- Moving body of a belt axis: runs on rollers, holds both belt ends, carries the tool. 600 a year.
- Datum: rail centre x = 0, carriage middle z = 0, pulley-axis plane y = 0, front negative.
- Six rollers, 24 mm across, at x = ±37.5, z = 0 and ±40, between y = -13.5 and -2.5, with 1 mm shims in front. Their studs are 7 mm; 10 mm nuts are tightened from the front.
- Belt clamps, one per end: a 48.4 × 16 mm front block and a rear jaw grip a ledge between y = -26 and -23, by M4 screws at x = ±19. A 25 mm tongue passes through. They slide 8 mm; an M5 at y = -30.5 pulls them.
- Face strips, 27 × 4 mm: front at y = -37; M3 at x = ±33, z = ±20. Tool: M5 at x = ±45, z = ±20 and ±52.
- End caps: M3 at x = ±37.5, y = -26.5.
- Flag: M3 on the left, y = -18.5, z = -16 and -4.
- Loads: 400 N on the face; 583 N per belt end.

The shape is the same from end to end except for the clamps, so I extrude it in 6063-T6, saw it a little long, and mill the ends to 126 mm along with the rest.

The section is 106 mm wide. The sides are 18.5 mm thick where the studs sit, which gives each a 12 mm bore behind its nut well. The middle web is 13.5 mm thick. Skirts of 2.7 mm hang down outside the rollers, 0.8 mm clear, and keep fingers and chips away from the sides. They don't close the back: 21 mm stays open between each skirt and the 58 mm wide rail, and a finger can reach in there to where the rollers run onto their shafts. The machine's guard must keep hands out from behind before the axis runs.

The wells are 16 mm across for a 10 mm socket. The stud bores are H7, since they set the rollers' line.

A notch at each end, 49 mm wide and 24 mm long, holds a clamp and its 8 mm of travel. It leaves the 3 mm ledge that block and jaw grip. Beside the face strips its wall is only 1.1 mm thick, but just 3.5 mm high. The M5 thread that takes the belt's pull is 17 mm deep.

CAD program (CadQuery, mm):

```python
"""Carriage."""

import cadquery as cq

SIDES = (1, -1)
PITCH = {3: 0.5, 4: 0.7, 5: 0.8, 6: 1, 8: 1.25}
CLEARANCE = {3: 3.4, 4: 4.5, 5: 5.5, 6: 6.6, 8: 9}
TAP_RUN = 2  # pitches of core hole under a blind thread
BELT_W = 25
ROD_X = 22.5
ROD_Y = -8
DIE_R = 0.4
SMALL_THREAD = 7  # depth of M3 threads
CARRIAGE_W, CARRIAGE_L, CARRIAGE_FACE, CARRIAGE_BACK, SKIRT_T = 106, 126, -37, -1.5, 2.7
STRIP_W, STRIP_T = 27, 4
STRIP_SEAT = CARRIAGE_FACE + STRIP_T
WEB_W = CARRIAGE_W - 2 * STRIP_W
WEB_FRONT, WEB_BACK = -36.5, -23
ROLLER_W = 11
ROLLER_REACH = 15
ROLLER_X = ROD_X + ROLLER_REACH
ROLLER_ZS = (-40, 0, 40)
SHIM_T = 1
ROLLER_SEAT = ROD_Y - ROLLER_W / 2 - SHIM_T
NUT_WELL_D, NUT_SEAT = 16, -26.5  # takes a 10 mm socket
STUD_D = 7
PAYLOAD_X, PAYLOAD_ZS, PAYLOAD_THREAD = 45, (-52, -20, 20, 52), 10
STRIP_SCREW_X, STRIP_SCREW_ZS = 33, (-20, 20)
CAP_SCREWS = [(s * ROLLER_X, -26.5) for s in SIDES]
NOTCH_W, NOTCH_R, LEDGE_Y = 49, 3.5, -26
TAKE_UP = 5
CLAMP_L = 16
CLAMP_Z = 52
CLAMP_PLAY = 0.3
CLAMP_SCREW_X = 19
NOTCH_L = (CARRIAGE_L + CLAMP_L) / 2 - CLAMP_Z + TAKE_UP
TENSION_Y = -30.5
TENSION_THREAD = 17
FLAG_Z = -10
FLAG_HOLES = [(-18.5, s * 6) for s in SIDES]


def bore(body, face, points, d, depth):
    return body.copyWorkplane(face).pushPoints(points).hole(d, depth)


def blind_thread(body, face, points, d, depth):
    body = bore(body, face, points, d, depth)
    return bore(body, face, points, d - PITCH[d], depth + TAP_RUN * PITCH[d])


def both_halves(right):
    return right + [(-x, y) for x, y in reversed(right)]


def both_sides(x, zs):
    return [(s * x, z) for s in SIDES for z in zs]


def carriage_section():
    x, web = CARRIAGE_W / 2, WEB_W / 2 - DIE_R
    return both_halves([(web, WEB_FRONT), (web, STRIP_SEAT), (x, STRIP_SEAT), (x, CARRIAGE_BACK), (x - SKIRT_T, CARRIAGE_BACK),
                        (x - SKIRT_T, ROLLER_SEAT), (web, ROLLER_SEAT), (web, WEB_BACK)])


end, floor = CARRIAGE_L / 2, CARRIAGE_L / 2 - NOTCH_L
carriage = (
    cq.Workplane("XY", origin=(0, 0, -end))
    .polyline(carriage_section())
    .close()
    .extrude(CARRIAGE_L)
    .edges("|Z")
    .fillet(DIE_R)
)

for s in SIDES:
    notch = (
        cq.Workplane("XZ", origin=(0, LEDGE_Y, s * end))
        .rect(NOTCH_W, 2 * NOTCH_L)
        .extrude(LEDGE_Y - WEB_FRONT)
        .edges("|Y")
        .fillet(NOTCH_R)
    )
    belt_gap = (
        cq.Workplane("XZ", origin=(0, WEB_BACK, s * end))
        .rect(BELT_W + 2 * CLAMP_PLAY, 2 * NOTCH_L)
        .extrude(WEB_BACK - LEDGE_Y)
        .edges("|Y")
        .fillet(NOTCH_R)
    )
    clamp_slots = (
        cq.Workplane("XZ", origin=(0, WEB_BACK, s * (end - NOTCH_L / 2)))
        .pushPoints([(k * CLAMP_SCREW_X, 0) for k in SIDES])
        .slot2D(NOTCH_L - CLAMP_L + CLEARANCE[4], CLEARANCE[4], 90)
        .extrude(WEB_BACK - LEDGE_Y)
    )
    carriage = carriage.cut(notch).cut(belt_gap).cut(clamp_slots)

    notch_floor = cq.Workplane(cq.Plane((0, 0, s * floor), (s, 0, 0), (0, 0, s)))
    carriage = blind_thread(carriage, notch_floor, [(0, TENSION_Y)], 5, TENSION_THREAD)
    end_face = cq.Workplane(cq.Plane((0, 0, s * end), (s, 0, 0), (0, 0, s)))
    carriage = blind_thread(carriage, end_face, CAP_SCREWS, 3, SMALL_THREAD)

front = cq.Workplane("XZ", origin=(0, STRIP_SEAT, 0))
rollers = both_sides(ROLLER_X, ROLLER_ZS)
carriage = bore(carriage, front, rollers, NUT_WELL_D, NUT_SEAT - STRIP_SEAT)
carriage = bore(carriage, front, rollers, STUD_D, ROLLER_SEAT - STRIP_SEAT)  # H7
carriage = blind_thread(carriage, front, both_sides(PAYLOAD_X, PAYLOAD_ZS), 5, PAYLOAD_THREAD)
carriage = blind_thread(carriage, front, both_sides(STRIP_SCREW_X, STRIP_SCREW_ZS), 3, SMALL_THREAD)

left = cq.Workplane("ZY", origin=(-CARRIAGE_W / 2, 0, FLAG_Z))
carriage = blind_thread(carriage, left, [(z, y) for y, z in FLAG_HOLES], 3, SMALL_THREAD)

result = carriage
```
